- A cover for the front of a round cleaning robot. It hides and protects infrared obstacle sensors and dock receivers, and lets their light through.
- Heights are from the floor; radii and distances ahead are from the body's vertical axis.
- It sits in a rebate in the bumper, 1.3 mm deep, from 40.7 to 63.3 mm high. The rebate ends 31.5 mm ahead of the axis on both sides.
- The bumper's outer face has a radius of 167.3 mm at a height of 41 mm and leans in by 0.6 degrees.
- Six openings behind it, 47 to 58 mm high, are centred 11, 48 and 132.5 mm to each side.
- A rubber strip lower down stands 3.2 mm proud and meets furniture first.
- 50,000 pieces a year.

Polycarbonate can be tinted dark and still pass infrared, and it stands knocks. One band covers all six openings, so there is a single mould and no row of separate panes to align.

The band is 2 mm thick and 22 mm high, with 0.3 mm of play above and below. It follows the bumper's radius and its 0.6 degree lean, so its back lies flat on the rebate for bonding. It stands 0.7 mm proud of the wall, well behind the rubber strip.

Its ends are cut 33 mm ahead of the axis, 1.5 mm short of the rebate's. Because it stops short of a half circle, even its ends stand more than 11 degrees to a straight forward pull. It therefore leaves a conical core without slides.

CAD program (CadQuery, mm):

```python
"""Window."""

import math
import cadquery as cq

DRAFT = 0.6
LEAN = math.tan(math.radians(DRAFT))
RADIUS = 167.5
SKIRT_Z = 18
WINDOW_Z, WINDOW_Y, WINDOW_SUNK, WINDOW_T = (41, 63), 33, 1.3, 2


def wall_r(z):
    """The body's outer radius at a height."""
    return RADIUS - (z - SKIRT_Z) * LEAN


def band(z, r_in, r_out, bevel):
    """A strip on the drafted wall: radii are measured from the wall's face, and its edges lean by bevel."""
    (z0, z1), lean = z, bevel * (r_out - r_in)
    return [(wall_r(z0) + r_in, z0), (wall_r(z0 + lean) + r_out, z0 + lean), (wall_r(z1 - lean) + r_out, z1 - lean), (wall_r(z1) + r_in, z1)]


def ahead_of(y):
    return cq.Workplane("XY", origin=(-200, y, 0)).box(400, 200 - y, 100, centered=False)


window = (
    cq.Workplane("XZ")
    .polyline(band(WINDOW_Z, -WINDOW_SUNK, WINDOW_T - WINDOW_SUNK, 0.05))
    .close()
    .revolve(360, (0, 0, 0), (0, 1, 0))
    .intersect(ahead_of(WINDOW_Y))
)

result = window
```
